We need the ribs that brace the foot of a drum manipulator's turning frame. The foot is a 25 mm steel plate welded round an upright steel housing of 200 mm diameter. It reaches 207 mm behind the housing's axis.

Two lugs near the centre plane hold the balance cylinder's pin, 350 mm behind the axis. At full pressure they pull the foot upward with 26.5 kN. As a safe assumption, each rib takes half of that, 200 mm behind the axis.

One rib stands on each side, upright on the plate, with its inner face 88 mm from the centre plane. It is joined to plate and housing. Keep within 235 mm behind the axis, as the cylinder begins at 242.5 mm, and no nearer to the axis than 46 mm, because a bracket passes there. Indoor use, painted with the frame. 80 a year.

The rib has to carry an upward load at the plate's tail into the housing, so it is a short cantilever, deepest at its root.

It is laser-cut from 12 mm S355, which welds to both neighbours and needs no tool. At 88 mm from the centre plane the housing's surface lies 47.5 mm behind the axis. The root edge stands there, 120 mm high, and the foot runs back to 200 mm.

With 13.25 kN at the tail, the root sees 13.25 x 152.5 = 2.0 kN m. The section is 12 x 120²/6 = 28,800 mm³, which gives 70 MPa.

The moment falls toward the tail, so the top slopes down to 94 mm there, with rounded corners. A 25 mm hole sits at 132 mm, where the load is about half that at the root.

The model, in build123d:

```python
"""Foot rib, lying on its side: x runs forward from the housing's axis, y up from the plate's top face, z through the thickness."""

from math import radians, sin, sqrt, tan
from build123d import *

COLUMN_D = 200
COLUMN_R = COLUMN_D / 2
RIB_Y, RIB_T, RIB_HOLE = 88, 12, (-132, 76)
RIB_X = -sqrt(COLUMN_R**2 - RIB_Y**2)
FOOT_RIB = [(-200, 0), (RIB_X, 0), (RIB_X, 120), (-125, 120, 60), (-200, 94, 12)]


def rounded_path(corners, closed=True):
    """Lines through the corners, with an arc wherever a corner has a radius."""
    spots, runs = [Vector(*c[:2]) for c in corners], []
    for k, (corner, spot) in enumerate(zip(corners, spots)):
        if len(corner) < 3:
            runs.append([spot])
            continue
        before, after = (spots[k - 1] - spot).normalized(), (spots[(k + 1) % len(spots)] - spot).normalized()
        half, radius = radians(before.get_angle(after)) / 2, corner[2]
        runs.append([spot + before * (radius / tan(half)), spot + (before + after).normalized() * (radius / sin(half) - radius), spot + after * (radius / tan(half))])
    edges = []
    for k, run in enumerate(runs):
        if len(run) == 3:
            edges.append(Edge.make_three_point_arc(*run))
        if closed or k + 1 < len(runs):
            edges.append(Edge.make_line(run[-1], runs[(k + 1) % len(runs)][0]))
    return Wire(edges)


def outline(corners):
    face = Face(rounded_path(corners))
    return face if face.normal_at().Z > 0 else Face(rounded_path(corners[::-1]))


def through(diameter, *spots):
    """Holes right through the part that is being built."""
    with Locations(*spots or [(0, 0)]):
        Hole(diameter / 2)


with BuildPart() as rib:
    extrude(outline(FOOT_RIB), RIB_T)
    through(25, RIB_HOLE)

result = rib.part
```
